Cover the fan of an electric motor so that it draws air from behind and blows it forwards along the motor's fins, and so that nobody can touch it.

Measure from the rear face of the motor frame. The rear shield offers a round seat, 159.1 mm in diameter, with four M4 tapped holes pointing outwards, 10 mm behind the datum, at 78° from horizontal and every 90° on. This seat is the tips of eight ribs, with room for the air between them; four more ribs keep fingers out from the front. The fan is 130 mm in diameter and stands from 33 to 63 mm behind the datum. The fins reach a 155 mm circle. Room ends 130 mm behind the datum.

No opening at the back may be over 8 mm. Expect hosing, knocks and people leaning on it. 2,500 a year.

A round cup with a perforated end can be drawn from one sheet, with no seam to rust or rattle. DC01 draws well and stands knocks; bare, it would rust under the hose, so the cowl is painted. The cup is 161 mm in diameter and 80 mm deep, from a blank of about 270 mm. That ratio, about 1.7, is within a single draw. The 12 mm outer corner radius lets the metal flow without tearing.

With a 0.91 mm wall the cowl slides over the shield's seat with about 0.05 mm to spare a side before it is painted. A coat of 0.06 to 0.08 mm inside takes that up and up to 0.03 mm more, which the thin wall gives by bowing between the ribs. It starts 2 mm ahead of the datum, so the air leaves along the fins, and its end wall stays 14 mm behind the fan.

The grille has 120 round holes of 7.5 mm at 10 mm pitch. They give about 5,300 mm² of inlet and leave 2.5 mm of steel between holes. Four 5 mm holes in the side take the M4 screws.

CAD program (CadQuery, mm):

```python
"""Cowl.

Z = 0 is its open front edge, 2 mm ahead of the frame's rear face; Z runs backwards and Y is up.
COWL_Z and COWL_SCREW_Z are stations along the motor's axis, on which that rear face is at 302.
"""

from math import cos, hypot, radians, sin
import cadquery as cq

COWL_Z, COWL_L, COWL_D, COWL_R, COWL_T, COWL_SCREW_Z, COWL_SCREW_ANGLE = 300, 80, 161, 12, 0.91, 312, 78
GRILLE_HOLE, GRILLE_PITCH, GRILLE_D = 7.5, 10, 124


def polar(radius, angle):
    return radius * cos(radians(angle)), radius * sin(radians(angle))


GRID = [(i - 5.5) * GRILLE_PITCH for i in range(12)]
GRILLE = [(x, y) for x in GRID for y in GRID if hypot(x, y) < GRILLE_D / 2]
COWL_SCREW_FACES = [
    cq.Plane(origin=(*polar(COWL_D / 2, a), COWL_SCREW_Z - COWL_Z), normal=(*polar(1, a), 0))
    for a in range(COWL_SCREW_ANGLE, 360, 90)
]


def holes(places, diameter, depth, face):
    """Holes that go into a face."""
    return cq.Workplane(face).pushPoints(places).circle(diameter / 2).extrude(-depth)


cowl = (
    cq.Workplane("XY")
    .circle(COWL_D / 2)
    .extrude(COWL_L)
    .faces(">Z")
    .edges()
    .fillet(COWL_R)
    .faces("<Z")
    .shell(-COWL_T)
)
cowl = cowl.cut(holes(GRILLE, GRILLE_HOLE, 2 * COWL_T, cq.Plane.XY(origin=(0, 0, COWL_L))))
for face in COWL_SCREW_FACES:
    cowl = cowl.cut(holes([(0, 0)], 5, 2 * COWL_T, face))

result = cowl
```
